Twenty-five wafer frames must stay in their rack when it is tilted 30° forward. A gate pivoted on the rack's right wall holds them. Heights in mm are from the table.
- Pivot holes: 3.2 across, in line. The upper opens upward at 181 and is 11.5 deep; the lower opens downward at 3.5 and is 8 deep. Their mouths are countersunk at 90°, the upper to 3.8 across and the lower to 7.8.
- A spring on the upper hole's floor must be 4 long while the gate bears on the wall's underside at 3.5.
- From there the gate rises 2 to lock, and can be pressed down 0.5 without going below the table. It rises into a notch, whose roof slopes up a further 2 into the lower hole.
- Frames: round rims of 325 diameter, at heights 12.5 to 165.2, centred 152.15 inward and 137 behind the axis. Locked, the gate points 2° behind that centre.
- Parked, it lies in an upright channel 6 wide, centred 39 behind the axis.
- Load: 61 N, spread over the frames.
- It is washed often and runs ungreased.
- 300 a year.

Between the wall's underside and the table there are 3.5 mm, and 0.5 mm of that is press travel. That leaves 3 mm, so the gate is one piece of 3 mm stainless wire, bent into a tall C and passivated.

The axis is 204.7 mm from the frames' centre, and their rims take up 162.5. Less half the wire, 40.7 mm remains. A reach of 40 mm stands 0.7 mm off the rims and also fits the parking channel.

The arms lie at 2 and 184.5 mm, outside all the frames. The upper tip, 11 mm long, ends 4 mm above its hole's floor, as the spring needs. The lower tip, 7.3 mm, stops 0.2 mm short of its floor when the gate has risen. All four bends have a radius of 4 mm, and the tips are chamfered for fitting.

I estimate 440 MPa under full load, still to be tested. Soft 304 would stay bent, so the wire must be drawn hard. That also lets the arms spring apart for fitting.

CAD program (OpenSCAD, mm):

```openscad
// Gate. Its tips lie on the z axis, its arms point to -x.

$fn = 96;

WIRE_D = 3;
WIRE_BEND = 4;
GATE_REACH = 40;
GATE_TOP = 184.5;
GATE_BOTTOM = 2;
UPPER_TIP = 11;
LOWER_TIP = 7.3;
TIP_CHAMFER = 0.2;
GATE_SEAT = GATE_TOP - UPPER_TIP;

eps = 0.01;

// Straight wire along +z, reaching eps into the bend at each end
module wire(length) {
    translate([0, 0, -eps])
        cylinder(h = length + 2 * eps, d = WIRE_D);
}

// Wire end with its chamfered face at z = 0, reaching eps into the bend above
module tip(length) {
    r = WIRE_D / 2;
    top = length - WIRE_BEND + eps;
    rotate_extrude()
        polygon([[0, 0], [r - TIP_CHAMFER, 0], [r, TIP_CHAMFER], [r, top], [0, top]]);
}

// Quarter bend in the XZ plane, from angle start on, counted from +x to +z
module bend(start) {
    rotate([90, 0, 0])
        rotate([0, 0, start])
            rotate_extrude(angle = 90)
                translate([WIRE_BEND, 0])
                    circle(d = WIRE_D);
}

module gate() {
    left = -GATE_REACH + WIRE_BEND;
    right = -WIRE_BEND;
    low = GATE_BOTTOM + WIRE_BEND;
    high = GATE_TOP - WIRE_BEND;

    // Tips
    translate([0, 0, GATE_SEAT])
        tip(UPPER_TIP);
    translate([0, 0, GATE_BOTTOM + LOWER_TIP])
        mirror([0, 0, 1])
            tip(LOWER_TIP);

    // Arms
    for (z = [GATE_BOTTOM, GATE_TOP])
        translate([left, 0, z])
            rotate([0, 90, 0])
                wire(right - left);

    // Back
    translate([-GATE_REACH, 0, low])
        wire(high - low);

    // Bends
    translate([right, 0, high]) bend(0);
    translate([left, 0, high]) bend(90);
    translate([left, 0, low]) bend(180);
    translate([right, 0, low]) bend(270);
}

gate();
```
